Between two posts of a garden pool, a 0.61 mm steel wall follows a 2,275 mm radius; this piece keeps its lower edge on that line and, turned over, also its upper edge, where wall, liner and a clip-on channel together are 4.2 mm thick and 18 mm deep. Measured along the wall from the piece's middle, a holder at each end begins at 416 mm, gives it a seat 24.8 mm wide centred on the wall, catches over it 22.4 mm above its underside at 438 mm, and stops it at 546 mm; the piece must be able to slide about 6 mm each way, so that the track can be set to the wall. Ribs above the upper one leave 32 mm outside the wall line and 15 mm inside, it lives in sun and frost, and 24,000 are needed a year.

One moulding has to do both jobs, so the slot is set by the thicker one: 4.6 mm wide at its floor and 19 mm deep, opening upward with the draft. I mould it in polypropylene, in a UV-stabilised copolymer grade, since the plain plastic turns brittle in sun and in frost. Two channels cored from below, one each side of the slot, keep the walls near 3 mm.

In the holders the rail is 24 mm wide and 22 mm high, and it ends 539 mm from its middle, 7 mm short of the stops. Between the holders nothing limits the height, so the outer cheek grows to 17 mm from the wall line and 29 mm high. It starts 6 mm clear of each holder, which leaves the slide. A low toe widens the base to 29 mm at the middle. It follows a tighter radius, 1,600 mm, and so runs back almost into the cheek toward the ends. A fine line down the cheek marks the middle for the builder.

CAD program (CadQuery, mm):

```python
"""Side rail."""

from math import asin, cos, degrees, radians, tan
import cadquery as cq

END_R = 2275
POST_PITCH = 1143
BOW_FLAT, BOW_FILLET, BOW_LINK = 23, 25, 2
BOW_TURN = degrees(asin((POST_PITCH / 2 - BOW_FLAT - BOW_LINK) / (END_R + BOW_FILLET)))
DRAFT = 1
RAIL_HALF, RAIL_H, RAIL_T, RAIL_SLOT = 12, 22, 3, 2.3
RAIL_GAP = 38
TOE = 40
TOE_TOP = 36
KERB, KERB_H, KERB_AT, KERB_MARK = 17, 29, 167, 1
SIDE_TOE_W, SIDE_TOE_H, SIDE_TOE_R, SIDE_TOE_TURN = 29, 8, 1600, 12


def round_run(length):
    return END_R, degrees(length / END_R)


def swept(section, course):
    """A section (y, z) carried along a course, an arc of a given radius and turn."""
    radius, turn = course
    return cq.Workplane("YZ").polyline(section).close().revolve(turn, (radius, 0), (radius, 1))


def inside(points, wall):
    """The points one wall further in, for a section that runs clockwise from rim to rim."""
    ways = [(cq.Vector(b) - cq.Vector(a)).normalized() for a, b in zip(points, points[1:])]
    inward = [cq.Vector(way.y, -way.x) for way in ways]
    pairs = zip([cq.Vector(1, 0), *inward], [*inward, cq.Vector(-1, 0)])
    moved = [cq.Vector(p) + (a + b) * (wall / (1 + a.dot(b))) for p, (a, b) in zip(points, pairs)]
    return [(q.x, p[1] if p in (points[0], points[-1]) else q.y) for p, q in zip(points, moved)]


def lean(height):
    return height * tan(radians(DRAFT))


HALF_BOW = (END_R + BOW_FILLET) * radians(BOW_TURN) + BOW_LINK / cos(radians(BOW_TURN)) + BOW_FLAT


def kerb(y0, y1, height):
    """A drafted section from y0 to y1."""
    return [(y0, 0), (y0 + lean(height), height), (y1 - lean(height), height), (y1, 0)]


SIDE_RAIL, SIDE_KERB = (round_run(HALF_BOW - gap) for gap in (RAIL_GAP, KERB_AT))
SIDE_TOE = [(-SIDE_TOE_W, 0), (lean(SIDE_TOE_H) - SIDE_TOE_W, SIDE_TOE_H), (-10, SIDE_TOE_H + 4), (20, SIDE_TOE_H + 4), (21, 0)]


def rail_body(section, course, wall=0):
    """A section run from a rail's middle to a drafted end; with a wall, the room in it."""
    radius, turn = course
    beyond = (
        cq.Workplane(cq.Plane(origin=(-0.1 - wall, 0, 0), xDir=(0, 1, 0), normal=(1, 0, lean(1))))
        .rect(4 * TOE, 4 * TOE)
        .extrude(TOE)
        .rotate((0, radius, 0), (0, radius, 1), turn)
    )
    return swept(inside(section, wall), course).cut(beyond)


def side_swells(wall=0):
    """The kerb and the toe beside the rail."""
    return rail_body(kerb(-KERB, KERB, KERB_H), SIDE_KERB, wall).union(
        rail_body(SIDE_TOE, (SIDE_TOE_R, SIDE_TOE_TURN), wall)
    )


def rail_hollow():
    """The two channels that core half a rail from below, one each side of the slot."""
    cheek = RAIL_SLOT + RAIL_T
    return (
        side_swells(RAIL_T)
        .union(rail_body(kerb(-RAIL_HALF, RAIL_HALF, RAIL_H), SIDE_RAIL, RAIL_T))
        .intersect(swept(kerb(-2 * TOE, -cheek, TOE_TOP), SIDE_RAIL))
        .union(rail_body(kerb(RAIL_SLOT, RAIL_HALF, RAIL_H), SIDE_RAIL, RAIL_T))
    )


def half_rail():
    mouth = RAIL_SLOT + lean(TOE_TOP)
    slot = [(-RAIL_SLOT, RAIL_T), (-mouth, TOE_TOP + 1), (mouth, TOE_TOP + 1), (RAIL_SLOT, RAIL_T)]
    return (
        side_swells()
        .intersect(swept(kerb(-2 * TOE, 0, 2 * TOE_TOP), SIDE_RAIL))
        .union(rail_body(kerb(-RAIL_HALF, RAIL_HALF, RAIL_H), SIDE_RAIL))
        .cut(swept(slot, SIDE_RAIL))
        .cut(rail_hollow())
    )


# a line down the kerb marks the middle
mark_z = SIDE_TOE_H + 3
mark = cq.Solid.extrudeLinear(
    cq.Wire.makePolygon(
        [
            cq.Vector(0, KERB_MARK - KERB, mark_z),
            cq.Vector(0, -KERB - KERB_MARK, mark_z),
            cq.Vector(4 * KERB_MARK, -KERB - KERB_MARK, mark_z),
        ],
        close=True,
    ),
    [],
    cq.Vector(0, lean(KERB_H), KERB_H),
)

result = half_rail().cut(cq.Workplane(obj=mark)).mirror("YZ", union=True)
```
